A lamp's bobbing head stands on a thin hollow post, built as two lengthwise halves round its contents. This is the −x half. Datum: post axis and foot, +y rear.

- Slides 4 mm in an obround guide, 8.2 x 14.7 mm, long axis along y.
- Contents: a 2 mm hexagonal shaft at y −4.5, turning at 20 rpm; four 0.8 mm wires near y 4.2, which leave rearward below z 5.9.
- Foot: stands on a 1.5 mm plate behind y −1.5. The plate's sprung hooks, 3.2 mm wide, catch outward at y 1, z 7.5.
- Two collars, 7.8 mm high, slide on from below to z 15.1 and 112.7. Their bores have ledges 2.4 mm from either end, at y 1.9 in the lower collar and −1.9 in the upper, which is also grooved right through at y 1.9.
- Top: the head clamps whatever lies between z 125.4 and 127.5, beyond the post's front and rear.
- Held level by the head, it bends under 100 N mm.

50,000 a year.

The guide sets the outline at 8 × 14.5 mm. As an ABS half shell with 1.2 mm walls, the piece moulds open-sided and closes round shaft and wires, so nothing has to be threaded through 127 mm. Bending is slight: at the windows near the foot, 100 N mm on the closed section's 60 mm³ is 1.7 MPa.

Eight pegs, 15 mm apart, press into the other half and make the two bend as one. Their bosses also keep the wires away from the shaft. Three ribs carry half bearings for the shaft, with 0.1 mm of play all round.

The front of the foot is a toe that goes down through the plate, and the rest stands on it. Windows at z 7.4 take the plate's hooks, and a rear notch lets the wires out.

Ramped barbs, 0.36 mm high, catch each collar's lower ledge, and lugs above stop its upper one. At the top, lips reach 1.3 mm out to front and rear for the head to clamp.

The part in build123d (millimetres):

```python
"""Post left."""

import math
from build123d import *

CUT = Mode.SUBTRACT
UP = (Align.CENTER, Align.CENTER, Align.MIN)
AXIS = (0, 0)
DRAFT = 0.6  # degrees, where a call sets no draft of its own; in this part every call does
SHUT_OFF = 3  # degrees, on the edges of notches where the halves of a mould shut on each other
GRIP = 0.08  # interference of a push fit, on the diameter; a barb or a neighbouring piece keeps each one from coming apart
PLAY = 0.2
SNAP_ROOM = 0.2  # how far the collars can go past their barbs
POST_W, POST_L = 8, 14.5
POST_WALL = 1.2
COLLAR_H, COLLAR_CHAMFER, LOWER_COLLAR_Z = 7.8, 0.8, 37
SNUG = 0.03  # gap a side between the post and its collars
BARB, BARB_W, BARB_Z, BARB_Y = 0.36, 2.2, 2.4, (1.9, -1.9)  # barbs inside the lower and the upper collar
POST_Z, LIP_W, LIP_OUT = 21.9, 5.6, 1.3  # foot of the post and the lips at its top
TOE_Y = -1.6  # in front of this the foot goes through the carriage's plate; behind it, it stands on the plate
POST_PEGS, POST_RIBS, POST_PEG_D = range(13, 119, 15), (3, 65, 124), 2  # from the post's foot
HOOK_W = 3.2
HOOK_H = 1.6
SHAFT_AT = (0, -4.5)
HEX_AF = 2
END_PLAY = 0.1
CARRIAGE_T = 1.5
CARRIAGE_TOP = POST_Z + CARRIAGE_T
POST_HOOKS = dict(flank=POST_W / 2 - POST_WALL - SNUG, y=1, root=CARRIAGE_TOP, catch=CARRIAGE_TOP + 6)  # of the carriage, inside the post's foot
NOTCH_W, NOTCH_H = 3.6, 4.4  # where the lead leaves the post
HEAD_Z = 146
NECK_H = 3.6
DRUM_FLOOR = 1.3
POST_TOP = 3.4


def lean(height, draft=DRAFT):
    return abs(height) * math.tan(math.radians(draft))


def section(points):
    """A half section through the z axis, from radii and heights."""
    with BuildSketch(Plane.XZ) as sketch:
        with BuildLine():
            Polyline(*points, close=True)
        make_face()
    return sketch.sketch


def obround(grow, z):
    """The post's outline at height z, larger by grow all round."""
    with BuildSketch(Plane.XY.offset(z)) as sketch:
        SlotOverall(POST_L + 2 * grow, POST_W + 2 * grow, rotation=90)
    return sketch.sketch


def sleeve(grow, root, tip, mode=Mode.ADD, draft=DRAFT):
    """A boss or hole of the post's outline that narrows from root to tip."""
    extrude(obround(grow, root), abs(tip - root), dir=(0, 0, tip - root), taper=draft, mode=mode)


def block(width, depth, root, tip, at=AXIS, angle=0, mode=Mode.ADD, draft=DRAFT):
    """A rib or a pocket, width x depth at root, that narrows toward tip."""
    with BuildSketch(Plane.XY.offset(root)) as sketch:
        with Locations(at):
            Rectangle(width, depth, rotation=angle)
    extrude(sketch.sketch, abs(tip - root), dir=(0, 0, tip - root), taper=draft, mode=mode)


def collar_heights():
    return LOWER_COLLAR_Z, HEAD_Z - NECK_H - COLLAR_H


def lead_notch(mode=CUT, low=0, depth=4):
    """The notch by which the lead leaves the post's foot; its top rises toward the joint of the halves."""
    side, top = NOTCH_W / 2, CARRIAGE_T + NOTCH_H
    outline = section([(-side, low), (side, low), (side, top), (0, top + lean(side, SHUT_OFF)), (-side, top)])
    extrude(outline.moved(Pos(0, POST_L / 2 - 2, 0)), depth, dir=(0, 1, 0), mode=mode)


side = -1

length, inner = HEAD_Z + POST_TOP - POST_Z, POST_W / 2 - POST_WALL
with BuildPart() as half:
    sleeve(0, 0, length, draft=0)
    for z, y in zip(collar_heights(), BARB_Y):
        catch, flank = z - POST_Z + BARB_Z - SNAP_ROOM, side * POST_W / 2
        ramp = section([(flank, catch - 2), (flank + side * BARB, catch - 0.3), (flank + side * BARB, catch), (flank, catch)])
        extrude(ramp.moved(Pos(0, y, 0)), BARB_W / 2, both=True)
        stop = z - POST_Z + COLLAR_H  # lugs that the collar comes up against
        block(POST_W + 2 * BARB, BARB_W, stop - BARB_Z, stop - COLLAR_CHAMFER, (0, y), draft=0)
    block(LIP_W, POST_L + 2 * LIP_OUT, length - POST_TOP + DRUM_FLOOR, length, draft=0)
    sleeve(-POST_WALL, 0, length, CUT, draft=0)
    for z in POST_RIBS:  # bearings of the shaft
        with BuildSketch(Plane.XY.offset(z)):
            SlotOverall(POST_L - POST_WALL, POST_W - POST_WALL, rotation=90)
            with Locations((0, -1)):
                Rectangle(POST_W, POST_L, align=(Align.CENTER, Align.MIN), mode=CUT)
            with Locations(SHAFT_AT):
                Circle(HEX_AF / math.sqrt(3) + PLAY / 2, mode=CUT)
        extrude(amount=POST_WALL)
    with Locations(*[(0, 0, z) for z in POST_PEGS]):  # bosses of the pegs, which make the halves bend as one
        Cone(POST_PEG_D / 2 + 1, POST_PEG_D / 2 + 1 + lean(inner, 1.5), inner + POST_WALL / 2, rotation=(0, side * 90, 0), align=UP)
    block(POST_L, POST_L, 0, CARRIAGE_T, (0, TOE_Y + POST_L / 2), mode=CUT, draft=0)  # the step behind the toe
    lead_notch()
    window = POST_HOOKS["catch"] - POST_Z
    block(POST_W + 1, HOOK_W + PLAY, window - END_PLAY, window + HOOK_H, (0, POST_HOOKS["y"]), mode=CUT, draft=0)
    split(bisect_by=Plane.YZ, keep=Keep.TOP if side > 0 else Keep.BOTTOM)
    with BuildSketch(Plane.YZ.offset(0)) as pegs:
        with Locations(*[(0, z) for z in POST_PEGS]):
            Circle((POST_PEG_D + GRIP * (side < 0)) / 2)
    extrude(amount=inner - 0.4 * (side < 0), mode=Mode.ADD if side < 0 else CUT)

result = half.part
```
